Wanted: the impeller of a sealed centrifugal pump for crop spray, 40,000 a year. Magnets turn it through a closed cup. Heights are from the top of a fixed thrust post, 3.85 mm across there, on the axis, toward the motor.

- Duty: 12 L/min at 2 bar, 8,000 rpm, clockwise seen from the motor, 0.25 N m.
- Chamber: 51 mm bore, floor at -10.2 mm, 15 mm inlet in the floor. The 11 mm outlet leaves on a tangent at -1.7 mm.
- A fixed steel spindle, 5 mm in diameter, reaches from +3.3 mm into the cup. The impeller runs on it in the liquid.
- The cup's flange shuts the chamber at +11.3 mm. Its rim, 48 mm inside, reaches down to +8.3 mm.
- The cup's end stop is at +27.3 mm.
- A ring magnet is bonded on from +13.3 to +26.3 mm. Its bore narrows from 12.26 to 12.02 mm toward the motor.
- Axial thrust must stay low. The liquid carries fine powder.

At 8,000 rpm the vane tips, 22.7 mm from the axis, move at 19 m/s. The ideal pressure is 1,000 × 19² = 3.6 bar, so 2 bar asks for a little over half of it. A pump test must confirm that.

Six trailing vanes hang from a 46 mm disc and end 0.8 mm above the chamber's floor. They are open below, so powder has no closed passages to block and the mould opens along the axis. Three 3 mm holes through the disc can't balance the pressure on its two faces alone: they open 21 mm², while the gap round the rim feeds the disc's back through 380 mm². With the liquid there turning at half speed, 3π/16 × 1,000 × 838² × 0.023⁴ = 116 N would press the nose on the post, which is not low.

So the disc's back has six straight ribs, 1.5 mm thick and 5.7 mm high, from the stem to the rim and clear of the holes. They end 0.8 mm short of the cup's flange and 1.2 mm inside its rim. As they fill 5.7 of the 6.5 mm there, they turn that liquid at about (1 + 5.7/6.5)/2 = 94% of the disc's speed, which leaves π/4 × (1 − 0.94²) × 1,000 × 838² × 0.023⁴ = 18 N on the disc. Slower liquid at the magnet's far end adds some more. The pump test must also measure the thrust that remains, and the torque, which the ribs raise.

A tapered stem, 12 mm at its end, carries the magnet. It stops 0.3 mm short of the cup, and the 8 mm nose clears the post by another 0.3 mm. The bore is blind, so the nose can meet the post.

PPS-GF40 resists the chemicals and runs directly on the spindle. The bore is moulded undersize and drilled to 5.2 mm for a true running fit.

CAD program (FreeCAD, mm):

```python
"""Impeller. z points toward the motor, and the thrust post's top lies at z = 50.7."""

from math import cos, radians, sin, tan
import FreeCAD as App
import Part
from FreeCAD import Vector

CASING_Z = (38, 62)
PUMP_WALL = 2.5
IMPELLER_NOSE = 51
CUP_END = 86
SPINDLE_D = 5
Z = Vector(0, 0, 1)


def polar(radius, angle):
    return radius * cos(radians(angle)), radius * sin(radians(angle))


def circle_of(radius, count, start=0):
    return [polar(radius, start + 360 * k / count) for k in range(count)]


def inside_of(points, inset):
    """An anticlockwise outline, moved inward by a wall."""
    corners = [Vector(p) for p in points]
    normals = [Z.cross(b - a).normalize() for a, b in zip(corners, corners[1:] + corners[:1])]
    return [p + (m + n) * (inset / (1 + m.dot(n))) for p, m, n in zip(corners, normals[-1:] + normals[:-1], normals)]


def lean(height, angle):
    return height * tan(radians(angle))


def prism(points, z0, z1, draft):
    """Lofts the anticlockwise outline from z0 to z1, narrowing by the draft."""
    base = [Vector(x, y, z0) for x, y in points]
    end = [p + Vector(0, 0, z1 - z0) for p in inside_of(base, lean(abs(z1 - z0), draft))]
    return Part.makeLoft([Part.makePolygon(c + c[:1]) for c in (base, end)], True, True)


def round_pattern(feature, count, start=0):
    return [feature.rotated(Vector(0, 0, 0), Z, start + 360 * k / count) for k in range(count)]


def impeller_moulding():
    """It turns clockwise about z, toward the outlet; the vanes trail."""
    low = CASING_Z[0] + PUMP_WALL + 0.8
    nose = Part.makeCone(4, 5, 53 - IMPELLER_NOSE, Vector(0, 0, IMPELLER_NOSE))
    disc = Part.makeCylinder(23, 2.5, Vector(0, 0, 53))
    hub = Part.makeCone(6.2, 6, CUP_END - 8.3 - 55.5, Vector(0, 0, 55.5))
    vane = prism([(8, -1), (8.5, -3), (16, -0.3), (22, 5.5), (21, 7), (15, 1.5)], 53, low, 1)
    # Ribs on the back turn the liquid there with the disc, which takes most of the thrust off the nose.
    rib = prism([(5, -0.75), (22.8, -0.75), (22.8, 0.75), (5, 0.75)], 55.5, CASING_Z[1] - 0.8, 1)
    impeller = disc.multiFuse([nose, hub] + round_pattern(vane, 6) + round_pattern(rib, 6, 52)).removeSplitter()
    for x, y in circle_of(10, 3, 22):  # too small to balance the thrust without the ribs
        impeller = impeller.cut(Part.makeCylinder(1.5, 2.5, Vector(x, y, 53)))
    return impeller


bore_r = SPINDLE_D / 2 + 0.1
bore = Part.makeCylinder(bore_r, CUP_END - 53.8, Vector(0, 0, 53.8))
bore_tip = Part.makeCone(0, bore_r, 53.8 - 52.2, Vector(0, 0, 52.2))
impeller = impeller_moulding().cut(bore.fuse(bore_tip))

result = impeller.removeSplitter()
Part.show(result)
```
